Four of these sheets make the 2 mm high iron core of a three-phase fan motor with an outside rotor.

- Rotor magnet: eight poles, bore 19.5, giving about 0.45 T on average over a pole face. Air gap 0.2 to 0.4.
- Six coils, each of 90 turns of 0.10 wire, needle-wound from outside between radii 4.8 and 7.8, over a 0.12 insulating coat.
- The core sits on a brass tube, 5.96 across.
- Low cogging, so that the fan starts at low voltage; about 4,200 rpm.
- The sheets must hold together before winding.
- 1.2 million a year.

At 4,200 rpm with eight poles the iron sees 280 Hz, so it must be thin and insulated: electrical steel M400-50A, 0.5 thick, stamped in a progressive die.

The outside radius of 9.5 leaves a 0.25 gap to the magnet. Each pole shoe spans 39° (6.5 mm), an arc chosen for low cogging, still to be measured. The 3.5 mm openings between shoes let the winding needle in.

The shoe's flux runs through a 2.2 tooth: 0.45 x 6.5 / 2.2 = 1.3 T. A 1.6 tooth would reach 1.8 T and saturate. Half of it returns through the 1.3 yoke at 1.1 T. The 6.0 bore leaves 0.02 all round for glue.

Three half-sheared pegs, 0.25 high, stand at the tooth roots where there is most iron. Each is 0.02 larger than the recess it enters, so the stack leaves the die locked. Were all sheets alike, each stack would lock to the next one too, and the cores would leave the die as one unbroken column. So every fourth sheet, the one whose pegs would stand free at the end of the stack, has three 0.8 holes pierced right through in place of its pegs and recesses. They grip the pegs of the sheet before it and offer none to the next stack. The program builds this sheet as `end_sheet`, and the other three as `result`.

The holes take 0.8 of the 4 x 2.2 = 8.8 that the four sheets of a tooth have at the root, in three of the six teeth. The flux there rises to 1.33 x 8.8 / 8.0 = 1.5 T, still short of the 1.8 T of a 1.6 tooth.

CAD program (FreeCAD, mm):

```python
"""Lamination."""

from math import cos, radians, sin
import FreeCAD as App
import Part
from FreeCAD import Vector

STATOR_R = 9.5
STATOR_BORE = 6
YOKE_R = 4.3
LAMINATION_T = 0.5
TEETH, TOOTH_W, SHOE_R, SHOE_ARC = 6, 2.2, 8.3, 19.5
INTERLOCKS, INTERLOCK_R, INTERLOCK_D, INTERLOCK_H, INTERLOCK_GRIP = 3, 4.2, 0.8, 0.25, 0.02  # half-sheared pegs lock the stack in the die


def polar(radius, angle):
    return Vector(radius * cos(radians(angle)), radius * sin(radians(angle)), 0)


shoe = Part.Wire([
    Part.makeLine(polar(SHOE_R, -SHOE_ARC), polar(STATOR_R, -SHOE_ARC)),
    Part.Arc(polar(STATOR_R, -SHOE_ARC), Vector(STATOR_R, 0, 0), polar(STATOR_R, SHOE_ARC)).toShape(),
    Part.makeLine(polar(STATOR_R, SHOE_ARC), polar(SHOE_R, SHOE_ARC)),
    Part.Arc(polar(SHOE_R, SHOE_ARC), Vector(SHOE_R, 0, 0), polar(SHOE_R, -SHOE_ARC)).toShape(),
])
tooth = Part.Face(shoe).extrude(Vector(0, 0, LAMINATION_T)).fuse(
    Part.makeBox(SHOE_R + 0.5, TOOTH_W, LAMINATION_T, Vector(0, -TOOTH_W / 2, 0))
)

lamination = Part.makeCylinder(YOKE_R, LAMINATION_T)
lamination = lamination.multiFuse(
    [tooth.rotated(Vector(0, 0, 0), Vector(0, 0, 1), i * 360 / TEETH) for i in range(TEETH)]
).removeSplitter()
upright = [e for e in lamination.Edges if abs(e.tangentAt(e.FirstParameter).z) > 0.99]
lamination = lamination.makeFillet(LAMINATION_T / 2, upright)
lamination = lamination.cut(Part.makeCylinder(STATOR_BORE / 2, LAMINATION_T))

centres = [polar(INTERLOCK_R, i * 360 / INTERLOCKS) for i in range(INTERLOCKS)]
pegs = [
    Part.makeCylinder((INTERLOCK_D + INTERLOCK_GRIP) / 2, LAMINATION_T + INTERLOCK_H, c)
    for c in centres
]
sockets = [Part.makeCylinder(INTERLOCK_D / 2, INTERLOCK_H, c) for c in centres]

# Three of every four sheets; the fourth ends a stack and has holes instead of pegs
result = lamination.multiFuse(pegs).cut(sockets).removeSplitter()
Part.show(result)
```
